This cap closes the front of a 42 mm square stepper motor, centres its rotor in a 0.06 mm air gap and carries the gearbox. Forward from the stator stack's end face, whose corners are ground to 50.01 mm diameter, it meets coil ends that fill an octagonal ring, 24.9 mm inside and 37.3 mm across flats, with lugs out to 19.5 mm radius at its corners and 5.8 mm high; a 5 x 16 x 5 mm ball bearing between 2 and 7 mm, pushed forward by 17 N; and, at 9.5 mm, a gearbox with a 22 mm recess 2.3 mm deep. M3 screws on a 31 mm square come from both sides, entering 4 mm from the gearbox and 4.5 mm from the stack; a 9.3 mm gear already on the rotor must pass through, the joint carries 1.07 N m, and 8,000 are needed yearly.

The shape is a shallow box with a bearing boss in its middle, and at 8,000 a year die casting in A380 gives the octagonal coil pocket without milling. The pocket is about 39 mm across flats and 7 mm deep, 1.2 mm above the lugs, and leaves a 2.5 mm floor.

Screws in clearance holes couldn't hold a 0.06 mm gap. Four corner lips, 1.5 mm deep and bored to 50 mm, grip the stack's corners instead. The 16 mm bearing seat is bored in the same holding, true to them within 0.01 mm. Its floor at 7 mm takes the spring's push on the outer ring only, because a relief about 13 mm wide clears the inner ring.

The centre hole is cast and narrows to 10.15 mm at the front, so the 9.3 mm gear passes. The corner holes are tapped right through, and the two screws in each end 1 mm apart. A turned 22 mm pilot, 2 mm high, locates the gearbox.

The model, in CadQuery:

```python
"""Front cap."""

from math import cos, pi, radians, tan
import cadquery as cq

FRAME = 42
CORNER_D = 54
BOLT_SQUARE = 31
PILOT_D, PILOT_H = 22, 2
LEAD_IN = 0.3
M3 = 3
M3_SINK = 3.3
FRONT_CAP_L = 9.5
STACK_CORNER_D, LIP_H, LIP_FROM = 50, 1.5, 14.5  # the caps centre on the stack's corners
FRONT_FLOOR = 2.5
POCKET_AF = 39
POCKET_R = 1.5
CAP_DRAFT, CORE_DRAFT, CAST_R, CAST_STOCK = 1.5, 3, 0.8, 0.4
BEARING_BOSS_D, RELIEF_D, RELIEF_DEPTH = 20, 13, 1.2
CAP_HOLE_D = 10.5  # the cap goes on over the rotor's 9.3 mm gear
MOTOR_BEARING = (5, 16, 5, 8.2, 3)  # 625
POLES = 8
SPACER_L = 2
BEARING_FLOOR = SPACER_L + MOTOR_BEARING[2]  # from a cap's seat to the far face of its bearing


def turned(*corners):
    """A round piece whose half section runs through (diameter, height) corners."""
    points = [(d / 2, z) for d, z in corners]
    return cq.Workplane("XZ").polyline(points).close().revolve(360, (0, 0, 0), (0, 1, 0))


def rims(part, *where):
    """The round edges about the axis at each (diameter, height)."""
    return part.edges().filter(
        lambda e: e.geomType() == "CIRCLE"
        and any(abs(2 * e.radius() - d) < 1e-3 and (e.Center() - cq.Vector(0, 0, z)).Length < 1e-3 for d, z in where)
    )


def frame_outline():
    """The 42 mm square with its corners turned off."""
    return cq.Sketch().rect(FRAME, FRAME).circle(CORNER_D / 2, mode="i")


def octagon(across, corner):
    return (
        cq.Sketch()
        .regularPolygon(across / 2 / cos(pi / POLES), POLES, 180 / POLES)
        .vertices()
        .fillet(corner)
        .reset()
    )


def cap_pocket(floor):
    """The room for the coil ends, round the bearing boss."""
    boss_root = BEARING_BOSS_D + 2 * (floor - SPACER_L) * tan(radians(CORE_DRAFT))
    return (
        cq.Workplane("XY", origin=(0, 0, -CAST_STOCK))
        .placeSketch(octagon(POCKET_AF, POCKET_R))
        .extrude(floor + CAST_STOCK, taper=CORE_DRAFT)
        .cut(turned((0, SPACER_L), (BEARING_BOSS_D, SPACER_L), (boss_root, floor), (0, floor)))
        .edges(">Z")
        .fillet(CAST_R)
    )


def cap_shell(length, wall):
    """The drafted body, its pocket, and four corner lips."""
    parting = cq.Workplane("XY", origin=(0, 0, -CAST_STOCK))
    body = parting.placeSketch(frame_outline()).extrude(length + 2 * CAST_STOCK, taper=CAP_DRAFT)
    lip_outline = (
        frame_outline()
        .circle(STACK_CORNER_D / 2 - CAST_STOCK, mode="s")
        .rect(2 * LIP_FROM, CORNER_D, mode="s")
        .rect(CORNER_D, 2 * LIP_FROM, mode="s")
    )
    lips = (
        cq.Workplane("XY", origin=(0, 0, -CAST_STOCK))
        .placeSketch(lip_outline)
        .extrude(CAST_STOCK - LIP_H)
    )
    return body.union(lips).cut(cap_pocket(length - wall))


def drafted_core(*stages):
    """A stepped core pin through (diameter at its root, from, to)."""
    corners = [corner for d, a, b in stages for corner in ((d, a), (d - 2 * abs(b - a) * tan(radians(CORE_DRAFT)), b))]
    pin = turned((0, stages[0][1]), *corners, (0, stages[-1][2]))
    return rims(pin, *corners[1:-1:2]).fillet(0.6)


def front_bearing_core():
    relief = BEARING_FLOOR + RELIEF_DEPTH
    return drafted_core(
        (MOTOR_BEARING[1] - CAST_STOCK, SPACER_L, BEARING_FLOOR - CAST_STOCK),
        (RELIEF_D, BEARING_FLOOR - CAST_STOCK, relief),
        (CAP_HOLE_D, relief, FRONT_CAP_L + PILOT_H + CAST_STOCK),
    )


def front_cap_casting():
    pilot_boss = (
        cq.Workplane("XY", origin=(0, 0, FRONT_CAP_L + CAST_STOCK))
        .circle(PILOT_D / 2 + CAST_STOCK)
        .extrude(PILOT_H, taper=CORE_DRAFT)
    )
    casting = cap_shell(FRONT_CAP_L, FRONT_FLOOR).union(pilot_boss)
    casting = rims(casting, (PILOT_D + 2 * CAST_STOCK, FRONT_CAP_L + CAST_STOCK)).fillet(CAST_R)
    return casting.cut(front_bearing_core())


def cap_seats(floor):
    """What is cut from the inside: stack seat, register and bearing seat, with their lead-ins."""
    seat = MOTOR_BEARING[1]
    return turned(
        (0, -LIP_H), (STACK_CORNER_D + 2 * LEAD_IN, -LIP_H), (STACK_CORNER_D, LEAD_IN - LIP_H), (STACK_CORNER_D, 0),
        (seat + 2 * LEAD_IN, 0), (seat + 2 * LEAD_IN, SPACER_L), (seat, SPACER_L + LEAD_IN), (seat, floor), (0, floor),
    )


pilot, top = PILOT_D, FRONT_CAP_L + PILOT_H
cap = (
    front_cap_casting()
    .cut(cap_seats(BEARING_FLOOR))
    .cut(turned((0, top), (pilot, top), (pilot, FRONT_CAP_L), (CORNER_D, FRONT_CAP_L), (CORNER_D, top + 1), (0, top + 1)))
)
cap = rims(cap, (pilot, top)).chamfer(LEAD_IN)
cap = (
    cap.copyWorkplane(cq.Workplane("XY", origin=(0, 0, FRONT_CAP_L)))
    .rarray(BOLT_SQUARE, BOLT_SQUARE, 2, 2)
    .cskHole(M3, M3_SINK, 90)
)

result = cap
```
